Everything in a 22 kg bench centrifuge stands on this floor. Datum: its upper face (z 0); x right, y back from the rotor axis; mm.
- M4 from below: feet (±118,−160/225); power supply, threaded itself (±75,−154.5/−104.5).
- M4 from above: chamber carrier (±131.5,−40/80); compressor (−124/−28,143/251); condenser (19/89,184); resistor (−111.5/−74.5,−27.5/7.5); lock ties (±129,−126), each pulling up 240 N.
- Motor mounts: three M6 studs, radius 52, first at +y. Four M4 motor screws, radius 25 at 45°, are driven from below.
- Case walls: inside faces x ±144.5, leaning in 1°; M4 from outside at y −110/170, z 12.
- Rear panel: inside face y 266.5; M4 at x −100/−20/100, z 11.
- M4 earth stud (100,−36); 8 mm drain pipe (−62,35).
- Condenser air rises round (54,146); spills fall at (±121,−98/−80).
- Damp air; 3,000 a year.

Most of these interfaces are holes in one plane, so a flat sheet with turned-up edges does the job. I cut it by laser from 2 mm DC01, bend it and zinc-plate it against damp. At 3,000 a year that needs no press die.

The side flanges rise 20 mm and lean in 1° with the case, so its screws pull flat. They also stiffen the floor close to the lock ties, which land about 12 mm from the bend. A rear flange takes the panel.

Two millimetres is too thin for a good M4 thread, and many screws have no room for a spanner behind. So 27 holes of 5.4 mm take pressed-in nuts.

Holes of 11 mm let a driver and the motor's screw heads through, and a 12 mm hole clears the drain pipe. Eight slots of 48 x 9 mm feed the condenser. Four slots near the front let spilt liquid out.

The part in CadQuery (millimetres):

```python
"""Chassis. The floor's upper face, z 0 in the brief, lies at z = 40 here; x and y are as in the brief."""

import math
import cadquery as cq


def tan(angle):
    return math.tan(math.radians(angle))


def polar(radius, angle):
    return radius * math.cos(math.radians(angle)), radius * math.sin(math.radians(angle))


SIDES = (1, -1)
WIDTH = 295
WALL = 3
DRAFT = 1
SEAM = 40
FEET = [(s * 118, y) for s in SIDES for y in (-160, 225)]
SHEET = 2
CLINCH = 5.4
CLEAR = 4.5
FLOOR = SEAM
BACK = 266.5
CARRIER_FEET = [(s * 131.5, y) for s in SIDES for y in (-40, 80)]
BACK_SCREWS = [(x, 51) for x in (-100, -20, 100)]
DRAIN_AT = (-62, 35)
DRAIN_D = 8
MOUNTS = [polar(52, 90 + k * 120) for k in range(3)]
MOTOR_HOLES, ACCESS_D = [polar(25, 45 + k * 90) for k in range(4)], 11  # unscrewed from below, the motor lifts out through the bowl
CHEEK_X = 111
STAY_Y = -126
STAY_FOOT = 18
STAY_FEET = [(s * (CHEEK_X + STAY_FOOT), STAY_Y) for s in SIDES]
COMPRESSOR_AT = (-76, 197)
CONDENSER_AT = (54, 216)
COMPRESSOR_FEET = [(COMPRESSOR_AT[0] + s * 48, COMPRESSOR_AT[1] + t * 54) for s in SIDES for t in SIDES]
CONDENSER_FEET = [(CONDENSER_AT[0] + s * 35, CONDENSER_AT[1] - 32) for s in SIDES]
SUPPLY = (0, -129.5)
SUPPLY_HOLES = [(SUPPLY[0] + s * 75, SUPPLY[1] + t * 25) for s in SIDES for t in SIDES]
EARTH = (100, -36)
BRAKE_AT = (-93, -10)
BRAKE_FEET = [(BRAKE_AT[0] + s * 18.5, BRAKE_AT[1] + t * 17.5) for s in SIDES for t in SIDES]


def on_wall(side, y, z):
    """A place on the housing's leaning side, with z pointing out."""
    return cq.Plane((side * (WIDTH / 2 - (z - SEAM) * tan(DRAFT)), y, z), (0, 1, 0), (side, 0, tan(DRAFT)))


HOUSING_SCREWS = [on_wall(s, y, 52) for s in SIDES for y in (-110, 170)]

FLOOR_NUTS = CARRIER_FEET + COMPRESSOR_FEET + CONDENSER_FEET + STAY_FEET + BRAKE_FEET

under, high = FLOOR - SHEET, 60
foot, top = (WIDTH / 2 - WALL - (z - SEAM) * tan(DRAFT) for z in (under, high))

# floor and side flanges, which lean as the housing does
lean_x, lean_z = math.sin(math.radians(DRAFT)), math.cos(math.radians(DRAFT))
inner_foot = foot - SHEET * tan(45 + DRAFT / 2)
inner_bend = SHEET * tan(45 + DRAFT / 2)  # from the corner to the ends of the bend
outer_bend = 2 * inner_bend
flanges = (
    cq.Workplane("XZ", origin=(0, 247, 0))
    .moveTo(0, under)
    .lineTo(foot - outer_bend, under)
    .tangentArcPoint((foot - outer_bend * lean_x, under + outer_bend * lean_z), relative=False)
    .lineTo(top, high)
    .lineTo(top - SHEET * lean_z, high - SHEET * lean_x)
    .lineTo(inner_foot - inner_bend * lean_x, FLOOR + inner_bend * lean_z)
    .tangentArcPoint((inner_foot - inner_bend, FLOOR), relative=False)
    .lineTo(0, FLOOR)
    .close()
    .extrude(415)
    .mirror("YZ", union=True)
)

floor = (
    cq.Workplane("XY", origin=(0, 0, under))
    .polyline([
        (-120, -188), (-50, -193), (50, -193), (120, -188), (134, -168),
        (134, 247), (130, BACK - 4), (-130, BACK - 4), (-134, 247), (-134, -168),
    ])
    .close()
    .extrude(SHEET)
    .edges(cq.selectors.BoxSelector((-121, -189, under - 1), (121, -187, FLOOR + 1), boundingbox=True))
    .fillet(8)
)

back = (
    cq.Workplane("YZ", origin=(-112, 0, 0))
    .moveTo(BACK - 10, under)
    .lineTo(BACK - 2 * SHEET, under)
    .tangentArcPoint((BACK, under + 2 * SHEET), relative=False)
    .lineTo(BACK, 58)
    .lineTo(BACK - SHEET, 58)
    .lineTo(BACK - SHEET, FLOOR + SHEET)
    .tangentArcPoint((BACK - 2 * SHEET, FLOOR), relative=False)
    .lineTo(BACK - 10, FLOOR)
    .close()
    .extrude(224)
)

# air for the condenser
vents = (
    cq.Workplane("XY", origin=(CONDENSER_AT[0], 146, under))
    .rarray(14, 1, 8, 1)
    .slot2D(48, 9, 90)
    .extrude(SHEET)
)

# let out the spills that fall here
drains = (
    cq.Workplane("XY", origin=(0, 0, under))
    .pushPoints([(s * 121, y) for s in SIDES for y in (-98, -80)])
    .slot2D(14, 10, 90)
    .extrude(SHEET)
)

chassis = flanges.union(floor).union(back).cut(vents).cut(drains)

chassis = (
    chassis.copyWorkplane(cq.Workplane("XY", origin=(0, 0, FLOOR)))
    .pushPoints(FEET + FLOOR_NUTS).hole(CLINCH, 6)
    .pushPoints(SUPPLY_HOLES).hole(CLEAR, 6)
    .pushPoints(MOUNTS).hole(6.6, 6)
    .pushPoints(MOTOR_HOLES).hole(ACCESS_D, 6)
    .pushPoints([DRAIN_AT]).hole(DRAIN_D + 4, 6)
    .pushPoints([EARTH]).hole(4, 6)
)

for place in HOUSING_SCREWS:
    chassis = chassis.cut(cq.Workplane(place).circle(CLINCH / 2).extrude(6, both=True))

chassis = chassis.cut(
    cq.Workplane("XZ", origin=(0, BACK, 0)).pushPoints(BACK_SCREWS).circle(CLINCH / 2).extrude(SHEET)
)

result = chassis
```
